We need the middle body of a servo motor: it grips the stator, joins the two end castings and sheds about 110 W of winding heat. Datum: axis and front face, z to the rear; the rear casting sits at z = 145.

The stator stack is steel, 85.16 ±0.047 mm across, from z = 36.5 to 108.5. A tab 4 mm wide reaches 43.2 mm from the axis at 250°. It goes in from the rear and must not turn under 13.5 N m, even 100 K warmer. The winding reaches 39.6 mm from the axis.

Both castings have spigots of 87.93 mm, 9 long, with 2 mm O-rings. M4 screws enter 10 to 10.5 mm at (±25.5, ±42.5) and (±42.5, ±25.5); the rear has none at y = +42.5. A 3 mm dowel at each end, at (19.5, -43.5), enters 5 mm.

Outside limit: a 95 mm square, before any coating. Yearly need: 8,000.

Almost everything here runs the full length, so 6063-T6 is extruded and only the ends and bore are machined. The section brings eight screw channels with 3.3 mm cores, ready to tap M4 without drilling. They are tapped 13 mm deep.

The raw bore is 83 mm. Boring it to 85 mm from both ends, H7 at the rear, leaves a 4 mm collar, on which the stack stops at z = 36.5.

The stack is shrunk in at 170 °C. Grip is 0.08 to 0.21 mm cold, but 100 K of warming takes 0.09, so the tab needs an extruded keyway, 4.3 mm wide. It ends at a radius of 43.5, inside the 88 mm registers, and so never cuts the O-rings' track. Ramps of 20° lead the rings in.

The wall over the stack is 4 mm on the diagonals and 5 on the flats. At the tightest fit its hoop stress could approach 170 MPa, near yield, which needs a trial. The outside is powder coated black.

The model, in CadQuery:

```python
"""Housing."""

import math
import cadquery as cq

FRAME = 95  # across flats
HALF = FRAME / 2  # also the height of the axis
BARREL_D = 93  # across the corners between the flats, and over the rear casting
FLAT, FLAT_LEAN = 62, 2  # width of each flat, and the lean of its flanks in degrees
CORNER_BLEND, EDGE_BLEND = 1.5, 0.5
FRONT_L = 47.5
HOUSING_L = 145
REAR_X = FRONT_L + HOUSING_L
BODY_SCREW_U, BODY_SCREW_V = 25.5, 42.5  # beside the middle of a flat, and out from the axis
DOWEL_AT = (19.5, -43.5)  # clocks each casting
DOWEL_D, DOWEL_L, DOWEL_OUT = 3, 8, 3  # ISO 2338 m6
REGISTER_D = 88
SPIGOT_L = 9
RAMP_L, RAMP_ANGLE = 2.5, 20  # leads each casting's O-ring into its register
LEAD_IN = 0.5
M4 = 4
STATOR_BORE = 85  # H7
RAW_BORE, SHOULDER_L = 83, 4  # as extruded; a collar of it stays before the stack, as its shoulder
PORT_D, PORT_NECK, PORT_MOUTH = 3.3, 2, 4  # screw channel: core of M4, its slit, and the groove over it
PORT_LIP, PORT_FLARE = 2.2, 1  # from the channel's middle to the end of the slit, and on to the full groove
PORT_THREAD = 13
STACK_X = 84
STATOR_TAB_W, STATOR_TAB_R, STATOR_TAB_ANGLE = 4, 43.2, 250  # a tab on each sheet's rim keys the stack in the hot housing
STATOR_TAB_PLAY = 0.3  # in its keyway, which is extruded and ends 0.5 inside the O-rings' registers


def tan(degrees):
    return math.tan(math.radians(degrees))


def eightfold(u, v):
    """A point beside the upper flat, mirrored and turned to all four sides."""
    return [(a * p, b * q) for p, q in ((u, v), (v, u)) for a in (1, -1) for b in (1, -1)]


BODY_SCREWS = eightfold(BODY_SCREW_U, BODY_SCREW_V)
REAR_SCREWS = [(x, y) for x, y in BODY_SCREWS if y < BODY_SCREW_V]  # none under the flat top


def turned(points):
    """A solid turned about Z from (radius, z) corners."""
    return cq.Workplane("XZ").polyline(points).close().revolve(360, (0, 0, 0), (0, 1, 0))


def bar(width, top, lean):
    """Corners of a bar from the axis up to top, of that width there, with leaning flanks."""
    root = width / 2 + top * tan(lean)
    return [(root, 0), (width / 2, top), (-width / 2, top), (-root, 0)]


def blind_hole(d, depth):
    return turned([(0, 0), (d / 2, 0), (d / 2, -depth), (0, -depth - d / 2 * tan(20))])


def reach(edge):
    """How far out an upright edge lies, square to the flats."""
    center = edge.Center()
    return max(abs(center.x), abs(center.y))


def frame(length):
    """Four flats on a circle: the outline that housing and castings share."""
    body = cq.Workplane("XY").circle(BARREL_D / 2).extrude(length)
    flat = cq.Workplane("XY").polyline(bar(FLAT, HALF, FLAT_LEAN)).close().extrude(length)
    for i in range(4):
        body = body.union(flat.rotate((0, 0, 0), (0, 0, 1), 90 * i))
    body = body.edges("|Z").filter(lambda e: reach(e) > HALF - 5).fillet(EDGE_BLEND)
    return body.edges("|Z").filter(lambda e: reach(e) < HALF - 5).fillet(CORNER_BLEND)


def extrusion():
    """The extrusion: a round bore with the stator's keyway, and eight open screw channels."""
    side = [(PORT_NECK / 2, 0), (PORT_NECK / 2, PORT_LIP), (PORT_MOUTH / 2, PORT_LIP + PORT_FLARE), (PORT_MOUTH / 2, 2 * PORT_MOUTH)]
    slit = cq.Workplane("XY").polyline(side + [(-x, y) for x, y in side[::-1]]).close().extrude(HOUSING_L)
    channel = cq.Workplane("XY").circle(PORT_D / 2).extrude(HOUSING_L).union(slit)
    keyway = (
        cq.Workplane("XY")
        .box(STATOR_TAB_W, STATOR_TAB_W + STATOR_TAB_PLAY, HOUSING_L, centered=(True, True, False))
        .edges("|Z")
        .fillet(EDGE_BLEND)
        .translate((STATOR_TAB_R + STATOR_TAB_PLAY - STATOR_TAB_W / 2, 0, 0))
        .rotate((0, 0, 0), (0, 0, 1), STATOR_TAB_ANGLE)
    )
    body = frame(HOUSING_L)
    body = body.cut(cq.Workplane("XY").circle(RAW_BORE / 2).extrude(HOUSING_L)).cut(keyway)
    for i in range(4):
        for u in (BODY_SCREW_U, -BODY_SCREW_U):
            body = body.cut(channel.translate((u, BODY_SCREW_V, 0)).rotate((0, 0, 0), (0, 0, 1), 90 * i))
    return body


def housing_bore(depth):
    """Radius and depth of the corners that are bored from one end: the O-ring's ramp, the register, and the way on to the collar."""
    register, seat, floor = REGISTER_D / 2, STATOR_BORE / 2, SPIGOT_L + 1
    return [(register + RAMP_L * tan(RAMP_ANGLE), 0), (register, RAMP_L), (register, floor), (seat + LEAD_IN, floor), (seat, floor + 2 * LEAD_IN), (seat, depth), (RAW_BORE / 2 - LEAD_IN, depth)]


def make_housing():
    front, rear = housing_bore(STACK_X - FRONT_L - SHOULDER_L), housing_bore(REAR_X - STACK_X)
    housing = extrusion().cut(turned([(0, 0), *front, *[(r, HOUSING_L - depth) for r, depth in rear[::-1]], (0, HOUSING_L)]))
    dowel_hole = blind_hole(DOWEL_D, DOWEL_L - DOWEL_OUT + 1)
    for z, flip, screws in ((0, 180, BODY_SCREWS), (HOUSING_L, 0, REAR_SCREWS)):
        threads = cq.Workplane("XY", origin=(0, 0, z)).pushPoints(screws).circle(M4 / 2).extrude(PORT_THREAD, both=True)
        housing = housing.cut(threads)
        housing = housing.cut(dowel_hole.rotate((0, 0, 0), (1, 0, 0), flip).translate((*DOWEL_AT, z)))
    return housing


result = make_housing()
```
